Outer half of the ankle cover on a toy robot's left foot, 200,000 a year. With its inner twin it passes up to 55 N of body load to the drive below, for ten seconds. Places are (forward, height above floor); depth is from the seam, outward.

The drive case has a plate from depth 0 to 2, with holes 4.35 across at (11, 37.7) and 2.5 at (21.6, 36.6). Its top is at (-8.7, 32.8). Its motor strap, at x = 11, has radius 11.2 about height 23 and a flat 8.7 deep. Behind the plate, the inner half offers a socket 4.3 across and 1 deep for a 2 x 6 screw, seated 2.4 in, and a hole 2.5 across and 2.8 deep.

The shoe's lip follows a line with corners at (33, 30.6), (20, 22.6), (3, 15.4), (-11.5, 20.5) and (-19, 26.4), rounded by 25, 20, 26, 12 and 6; its inner face is about 13 deep at height 20. The pelvis overhangs at 47.6. It should look like a laced boot.

Seen from outside this is a smooth boot, so nothing may pierce it: the screw comes from the inner side and ends in a blind boss here. I mould the cover in ABS by injection, 1.4 thick, with everything inside pointing at the seam.

The boss passes through the case's plate and enters the inner half's socket by 1 mm. A shoulder on it stops 0.05 short of the plate, so one screw closes both halves with the drive trapped between. A 2.4 mm peg passes the second hole and goes 2 mm on into the inner half, which stops the cover from turning about the screw.

For the body's load, one rib joins the dome to the boss, and one stands over the case's top at the rear. Two more run from the boss down the wall and sit on the motor strap.

The skirt continues 3 mm below the shoe's lip, which hides its edge. Half of each of three laces, on a raised tongue, is moulded on. The dome ends at height 45, clear of the pelvis.

The model, in CadQuery:

```python
"""Left outer cover. X is forward, Y up from the floor, and the seam lies on XY.
It is modelled as the right foot's, with its depth along +Z, and mirrored at the end, so the result's depth runs along -Z."""

import math
import cadquery as cq

RIB = 1.2
DRAFT = 1
RIB_DRAFT = 0.6
SLIP = 0.05
PLAY = 0.1
FAR = 45  # beyond any half shell
SHORT_SCREW = 6
PILOT_D = 1.7
BOSS_D = 4.2
NEST, SEAT, LEAD = 1, 2.4, 0.3  # a boss enters its twin; a screw's head above the seam; lead-in
FOOT_WEDGE = 0.1
COVER_ROWS = ((12, -29.6, 39.4, 13.2, 10.9, 3.5), (20, -28.6, 38.9, 13, 10.9, 3.5), (26, -25, 37.3, 12.1, 10.9, 3.5),
              (31, -20, 35.6, 10.9, 10.5, 3.4), (36, -13.6, 32.3, 9, 9.2, 3.2), (40, -6.8, 27.4, 6.7, 7.1, 2.9),
              (43, 0.6, 21.8, 4.1, 4.5, 2.6), (44.7, 7.6, 15.8, 1.5, 1.7, 2.3), (45, 10.8, 12.8, 0.4, 0.45, 2))
SHOE_LIP = ((48, 30.6), (33, 30.6, 25), (20, 22.6, 20), (3, 15.4, 26), (-11.5, 20.5, 12), (-19, 26.4, 6), (-40, 26))
SKIRT = 3
SKIRT_END = -26.3
COVER_WALL = 1.4
LACES, LACE_HALF, LACE_R = ((23.2, 42, 62), (28.8, 38.7, 50), (33.3, 34.3, 38)), 3.7, 1.3  # place, and the way it stands out
TONGUE_HALF, TONGUE_H = 2.1, 0.35  # the strip under the laces
COVER_SCREW, COVER_PEG, PEG_D = (11, 37.7), (21.6, 36.6), 2.4
SADDLE_T, SADDLE_PITCH, SADDLE_Z = 1.1, 3, 18
MODULE = 0.5
CROWN_TEETH = 30
CROWN_AT = (-8.7, 23)
MOTOR_D = 20.1
MOTOR_FLATS = 15.1
CASE_WALL = 1.1
GEAR_GAP = 0.3
CASE_EAR_T = 2
CROWN_R = MODULE * CROWN_TEETH / 2
CROWN_FACE = 1.3
CRADLE_R = MOTOR_D / 2 + SLIP


def eased(rows, count):
    """Rows at even steps on curves that pass through the given ones without overshooting them."""
    steps = [math.hypot(b[0] - a[0], max(abs(v - u) for u, v in zip(a[1:4], b[1:4]))) for a, b in zip(rows, rows[1:])]
    rates = [[(v - u) / h for u, v in zip(a, b)] for a, b, h in zip(rows, rows[1:], steps)]
    slopes = [rates[0]]
    for a, b, g, h in zip(rates, rates[1:], steps, steps[1:]):
        slopes.append([3 * (g + h) * p * q / ((2 * h + g) * q + (h + 2 * g) * p) if p * q > 0 else 0 for p, q in zip(a, b)])
    slopes.append(rates[-1])
    out = []
    for i in range(count):
        s, k = i * sum(steps) / (count - 1), 0
        while k < len(steps) - 1 and s > steps[k]:
            s, k = s - steps[k], k + 1
        t, h = s / steps[k], steps[k]
        out.append([(1 + 2 * t) * (1 - t) ** 2 * a + t * (1 - t) ** 2 * h * p + t * t * (3 - 2 * t) * b + t * t * (t - 1) * h * q
                    for a, b, p, q in zip(rows[k], rows[k + 1], slopes[k], slopes[k + 1])])
    return out


def walled(rows, wall, count, dome):
    """The rows of the surface that lies wall inside these (outside, if negative). dome: they close at the top."""
    fine, out = eased(rows, 1500), []
    pick, reach = (min, -1) if wall > 0 else (max, 1)
    low, high = rows[0][0], rows[-1][0]
    for y, *_, n in eased(rows, count):
        y = low + (y - low) * (1 - dome * wall / (high - low))
        near = [(r, reach * math.sqrt(max(wall**2 - (r[0] - y) ** 2, 0))) for r in fine if abs(r[0] - y) <= abs(wall) + 1e-6]
        x0, x1, depth = (pick(way * r[i] + d for r, d in near) * way for i, way in ((1, -1), (2, 1), (3, 1)))
        out.append((y, x0, x1, depth, n))
    return out


def station(y, x0, x1, depth, n, wedge, draft):
    """The section at height y: x0 to x1 wide on the seam, which it leaves with draft.
    n: 2 an ellipse, 4 nearly square. wedge: how much shallower it is toward x1."""
    half = (x1 - x0) / 2
    sunk = (math.tan(math.radians(draft)) * depth / half) ** (1 / (n - 1))
    half, high = half / (1 - sunk**n) ** (1 / n), depth / (1 - sunk)
    points = []
    for k in range(32):
        s, c = math.sin(k * math.pi / 16), -math.cos(k * math.pi / 16)
        r = (abs(s) ** n + abs(c) ** n) ** (-1 / n)
        points.append(cq.Vector((x0 + x1) / 2 + half * r * s, y, high * (r * c - sunk) * (1 - wedge * r * s)))
    return cq.Wire.assembleEdges([cq.Edge.makeSpline(points, periodic=True, parameters=list(range(33)))])


def hull(rows, wall=0, dome=False, count=20, wedge=0):
    """The half body lofted upward through rows of (y, x0, x1, depth, n), or the body that lies wall inside it."""
    stations = walled(rows, wall, count, dome) if wall else eased(rows, count)
    body = cq.Solid.makeLoft([station(*r, wedge, 1.3 * DRAFT) for r in stations])
    return cq.Workplane(obj=body).intersect(cq.Workplane("XY").box(400, 400, 100, centered=(True, True, False)))


def outline(points, inset=0, z=0):
    """The anticlockwise outline through points (x, y) or (x, y, corner radius), moved inward."""
    corners, spots = [cq.Vector(p[0], p[1], z) for p in points], []
    for k, p in enumerate(corners):
        a, b = (p - corners[k - 1]).normalized(), (corners[(k + 1) % len(corners)] - p).normalized()
        at, turn = p + cq.Vector(0, 0, 1).cross(a + b) * (inset / (1 + a.dot(b))), math.atan2(a.cross(b).z, a.dot(b))
        r = max(points[k][2] - math.copysign(1, turn) * inset, 0.2) if len(points[k]) > 2 else 0
        run = r * math.tan(abs(turn) / 2)
        spots.append((at - a * run, at + b * run, a, r))
    edges = []
    for (start, end, way, r), after in zip(spots, spots[1:] + spots[:1]):
        edges += ([cq.Edge.makeTangentArc(start, way, end)] if r else []) + [cq.Edge.makeLine(end, after[0])]
    return cq.Wire.assembleEdges(edges)


def prism(points, z0, z1, draft=DRAFT):
    """The outline, true at z0, drawn to z1 and narrowing by the draft (widening, if that is negative)."""
    lean = abs(z1 - z0) * math.tan(math.radians(draft))
    return cq.Workplane(obj=cq.Solid.makeLoft([outline(points, 0, z0), outline(points, lean, z1)], True))


def oblong(x0, x1, y0, y1):
    return [(x0, y0), (x1, y0), (x1, y1), (x0, y1)]


def rod(at, d, z0, z1, draft=0):
    """A round post or hole, d across at z0, narrowing toward z1 by the draft."""
    if not draft:
        return cq.Workplane("XY", origin=(*at, z0)).circle(d / 2).extrude(z1 - z0)
    lean = (z1 - z0) * math.tan(math.radians(draft))
    return cq.Workplane(obj=cq.Solid.makeCone(d / 2, d / 2 - lean, z1 - z0, cq.Vector(*at, z0), cq.Vector(0, 0, 1)))


def spun(profile, at=(0, 0)):
    """A round form standing at a place, from its profile of (radius, z)."""
    return cq.Workplane("XZ").polyline(profile).close().revolve(360, (0, 0), (0, 1)).translate((*at, 0))


def boss(at, z=0):
    return rod(at, BOSS_D, z, FAR, -RIB_DRAFT)


def pilot(at, depth, z=0):
    return rod(at, PILOT_D, z, z + depth, 0.8)


def boss_tip(at):
    r, hole = BOSS_D / 2, PILOT_D / 2
    return spun([(hole + LEAD, -NEST), (r - LEAD / 2, -NEST), (r, LEAD - NEST), (r, 0), (hole, 0), (hole, LEAD - NEST)], at)


COVER_OUTER = tuple((z, heel, toe, outer, n) for z, heel, toe, outer, _, n in COVER_ROWS)


def cover_skin(rows, wedge):
    """The dome over a shoe, with half of the tongue and of each lace; its skirt ends inside the lip."""
    hem = [(x, z - SKIRT, *r) for x, z, *r in reversed(SHOE_LIP)]
    lace = (
        cq.Workplane("XY")
        .slot2D(3.6 * LACE_R, 2.2 * LACE_R)
        .extrude(LACE_HALF, taper=2)
        .faces(">Z")
        .edges()
        .fillet(0.9 * LACE_R)
    )
    tongue = hull(rows, -TONGUE_H, True, wedge=wedge).intersect(
        prism(oblong(LACES[0][0] - LACE_R / 2, 60, SHOE_LIP[0][1] + 0.2, 60), 0, TONGUE_HALF)
    )
    skin = (
        hull(rows, wedge=wedge)
        .intersect(prism([(SKIRT_END, hem[0][1]), *hem[1:], (hem[-1][0], 60), (SKIRT_END, 60)], 0, 20))
        .union(tongue)
    )
    for x, y, slope in LACES:
        skin = skin.union(lace.translate((-0.8 * LACE_R, 0, 0)).rotate((0, 0, 0), (0, 0, 1), slope).translate((x, y, 0)))
    return skin


def gussets(z):
    """Ribs by which the robot's weight passes from the dome to the drive: one to the screw's post, one down on the gear case"""
    crown_x, crown_y = CROWN_AT
    bay = 2 * (CROWN_R + CROWN_FACE / 2 + 0.1 + GEAR_GAP + CASE_WALL)
    feet = (*COVER_SCREW, z), (crown_x, crown_y + (bay + 0.3) / 2 + SLIP, 0)
    return [prism(oblong(x - RIB / 2, x + RIB / 2, y, 50), start, 20, -RIB_DRAFT) for x, y, start in feet]


def saddles():
    """Two ribs from the screw's post down the wall, which sit on the strap round the motor"""
    x, y = COVER_SCREW
    r = CRADLE_R + CASE_WALL + SLIP
    middle = (x, CROWN_AT[1], 0)
    strap = (
        cq.Workplane("YZ", origin=middle)
        .circle(r)
        .extrude(5, both=True)
        .intersect(cq.Workplane("XY", origin=middle).box(12, 50, 2 * (MOTOR_FLATS / 2 + CASE_WALL + 2 * SLIP)))
    )
    return [
        prism(oblong(at - SADDLE_T / 2, at + SADDLE_T / 2, SADDLE_Z, y), CASE_EAR_T + LEAD, 20, -RIB_DRAFT).cut(strap)
        for at in (x - SADDLE_PITCH / 2, x + SADDLE_PITCH / 2)
    ]


def outer_cover_hollow():
    hollow = hull(COVER_OUTER, COVER_WALL, True, wedge=FOOT_WEDGE)
    for post in (
        boss(COVER_SCREW),
        rod(COVER_SCREW, BOSS_D + 1, CASE_EAR_T + SLIP, 20, -RIB_DRAFT),
        *gussets(CASE_EAR_T + PLAY),
        rod(COVER_PEG, BOSS_D, CASE_EAR_T, 20, -RIB_DRAFT),
        rod(COVER_PEG, PEG_D, 0, CASE_EAR_T),
        *saddles(),
    ):
        hollow = hollow.cut(post)
    return hollow.union(pilot(COVER_SCREW, SHORT_SCREW - SEAT + 0.8))


def outer_cover_pins():
    r = PEG_D / 2
    return [boss_tip(COVER_SCREW), spun([(0, -2), (r - LEAD, -2), (r, LEAD - 2), (r, 0), (0, 0)], COVER_PEG)]


def make_right_outer_cover():
    cover = cover_skin(COVER_OUTER, FOOT_WEDGE).cut(outer_cover_hollow())
    for pin in outer_cover_pins():
        cover = cover.union(pin)
    return cover


result = make_right_outer_cover().mirror("XY")
```
